The robot's arm swings through 80° on one horizontal pin at the shoulder. All distances are from the arm's middle plane, the same on both sides.

The arm has plain bushes with a 16 mm bore from 22 to 34 mm. Two fixed 10 mm stands with reamed 16 mm holes lie from 57 to 67 mm. A cap closes each stand's outer face: it has a 16.1 mm recess, 3 mm deep, then a 10 mm floor with a 9 mm hole for an M8 x 25 screw. The caps must seat on the stands, not on the pin.

An actuator pushes the arm with 2,500 N, and with up to 3,250 N at its peak, 127 mm to the left of the middle, so the pin is bent as well as sheared. Movement is slow, and the place is dry but dusty. Make it for 50 robots a year, one each.

Bending decides this pin. With the peak push 127 mm off the middle, the near stand carries 3,250 × (127 + 62) / 124 = 4.95 kN. That acts 34 mm from the middle of the near bush: 168 N m on a section of 399 mm³, or about 420 MPa. Normalised C45 yields at about 340 MPa, so the pin is 42CrMo4, quenched and tempered, which yields at 750 MPa or more.

A constant diameter suits both bushes and stands, and needs no turned steps. Bright bar is cut, tapped and ground to 15.96 mm, which runs in the 16 mm bushes and slides through the stands.

The length is 139.8 mm. Each end stands 2.9 mm into a 3 mm recess, so the cap meets the stand first and its screw clamps the stand. Both ends have M8 threads 18 mm deep; the screw reaches about 15 mm in. Chamfers of 0.5 mm help the pin past the bushes.

The part in OpenSCAD (millimetres):

```openscad
// Shoulder pin, drawn along z from one end at z = 0; the arm's middle plane is at z = 69.9.

$fn = 96;

eps = 0.01;
PITCH = 1.25;     // metric coarse thread, M8
EDGE = 0.5;       // chamfer on turned pieces
STAND_X = 57;
STAND_T = 10;
POD_X = STAND_X + STAND_T;
END_THREAD = 18;  // depth in the ends of axles and pins
PIVOT_D = 16;
PIN_END = 3 - 0.1;  // stands in the cap
SHOULDER_PIN_D = PIVOT_D - 0.04;
SHOULDER_PIN_L = 2 * (POD_X + PIN_END);
thread = 8;

// A blind thread going up from z = 0, drilled so many pitches deeper.
module tap(d, depth, pitches = 3) {
    translate([0, 0, -eps])
        cylinder(d = d, h = depth + eps);
    translate([0, 0, -eps])
        cylinder(d = d - PITCH, h = depth + pitches * PITCH + eps);
}

// A shaft with both ends chamfered.
module turn(d, length) {
    r = d / 2;
    rotate_extrude()
        polygon([
            [0, 0],
            [r - EDGE, 0],
            [r, EDGE],
            [r, length - EDGE],
            [r - EDGE, length],
            [0, length]
        ]);
}

difference() {
    turn(SHOULDER_PIN_D, SHOULDER_PIN_L);
    translate([0, 0, SHOULDER_PIN_L])
        rotate([180, 0, 0])
            tap(thread, END_THREAD);
    tap(thread, END_THREAD);
}
```
